- Upright cover round the lift of a rotary evaporator, which moves 150 mm. No gap may open at the top of the stroke.
- Datum: deck, midway between the guide rods; y rearward.
- Base: 3.5 mm thick, with 5.7 mm holes at (±60, −83) and (±55, 31), reached from below.
- Inside: a motor from x −64, y −71 to −11, up to z 69. A carriage, 134 × 38 mm, centred on the datum, descends to z 157.
- Outside: a hood slides over it, 143 mm wide inside at y −89, 164 at y 17, and from y −98 to 47. Raised, its edge is at z 174 at most.
- Cables enter at the front foot from a tunnel 52 × 17 mm.
- Rear wall, inside: limit switch on M2 screws at x ±4.75, z 166; cable clip, M4, at x 32, z 168.
- A 24 mm wide stop may land on the rear wall's top with 250 (stalled winch) + 100 (weight) − 150 (gas spring) = 200 N.
- Ethanol wiping. 2,000 yearly.

The column must enclose the lift, pass inside the hood and bear the stop when it lands. Its section is the same all the way up, so it is extruded in 6063, sawn and powder-coated.

The six-sided outline follows the hood: 132 mm wide in front, 151 mm at its widest and 126 mm deep. That leaves 5 mm or more to the hood, while the 2.5 mm wall clears the motor and the carriage inside.

It is 180 mm high, at least 6 mm above the raised hood's edge, so the lift stays covered. If the stop lands, the rear wall carries 200 / (24 × 2.5) = 3.3 MPa.

Four screw ports are part of the section. Their 4.2 mm bores are the tapping size for M5 and are threaded 16 mm deep from below, so no brackets or welds are needed.

A notch in the front foot, 50 × 17 mm, lets the cables in. Three holes in the rear wall take the switch and the clip.

The model, in FreeCAD:

```python
"""Column.

It stands on the deck at z = 0. Its y is the brief's y plus ROD_Y (221 mm).
COLUMN_TOP, SWITCH_Z and the clip's height count from 28 mm below the deck.
"""

import math

import FreeCAD as App
import Part
from FreeCAD import Vector

DECK = 28
ROD_Y = 221
COLUMN_PLAN = [(-66, 132, 6), (66, 132, 6), (76, 238, 10), (58, 258, 6), (-58, 258, 6), (-76, 238, 10)]
COLUMN_H, COLUMN_WALL, COLUMN_CLIP = 180, 2.5, (32, 196)
COLUMN_SCREWS = [(-60, 138), (60, 138), (-55, 252), (55, 252)]
COLUMN_TOP = DECK + COLUMN_H
TUNNEL_H = 17
SWITCH_Z = COLUMN_TOP - 14
SWITCH_PITCH = 9.5
HOOD_BACK = 271


def outline(points):
    """A face through points (x, y, the corner's radius)."""
    corners = []
    for a, b, c in zip(points[-1:] + points[:-1], points, points[1:] + points[:1]):
        corner, r = Vector(b[0], b[1], 0), b[2]
        back = (Vector(a[0], a[1], 0) - corner).normalize()
        ahead = (Vector(c[0], c[1], 0) - corner).normalize()
        half = back.getAngle(ahead) / 2
        reach = r / math.tan(half)
        middle = corner + (back + ahead).normalize() * (r / math.sin(half) - r)
        corners.append((corner + back * reach, middle, corner + ahead * reach))
    edges = []
    for last, (start, middle, end) in zip(corners[-1:] + corners[:-1], corners):
        edges.append(Part.LineSegment(last[2], start).toShape())
        edges.append(Part.Arc(start, middle, end).toShape())
    return Part.Face(Part.Wire(edges))


COLUMN_NOTCH, SWITCH_SCREWS = (50, TUNNEL_H), [(-SWITCH_PITCH / 2, 0), (SWITCH_PITCH / 2, 0)]
COLUMN_HOLES = [(4.5, *COLUMN_CLIP)] + [(2.4, x, SWITCH_Z) for x, _ in SWITCH_SCREWS]

plan = outline(COLUMN_PLAN)
up = Vector(0, 0, COLUMN_H)

# The cavity leaves the screw bosses standing
bosses = [Part.makeCylinder(5, COLUMN_H, Vector(x, y, 0)) for x, y in COLUMN_SCREWS]
cavity = plan.makeOffset2D(-COLUMN_WALL).extrude(up).cut(bosses)
column = plan.extrude(up).cut(cavity)

cuts = []
for x, y in COLUMN_SCREWS:
    cuts.append(Part.makeCylinder(2.1, COLUMN_H, Vector(x, y, 0)))
    cuts.append(Part.makeCylinder(5 / 2, 16, Vector(x, y, 0)))
cuts.append(Part.makeBox(COLUMN_NOTCH[0], 10, COLUMN_NOTCH[1],
                         Vector(-COLUMN_NOTCH[0] / 2, COLUMN_PLAN[0][1] - 5, 0)))
for d, x, z in COLUMN_HOLES:
    cuts.append(Part.makeCylinder(d / 2, HOOD_BACK - ROD_Y, Vector(x, ROD_Y, z - DECK), Vector(0, 1, 0)))

for tool in cuts:
    column = column.cut(tool)

result = column.removeSplitter()
Part.show(result)
```
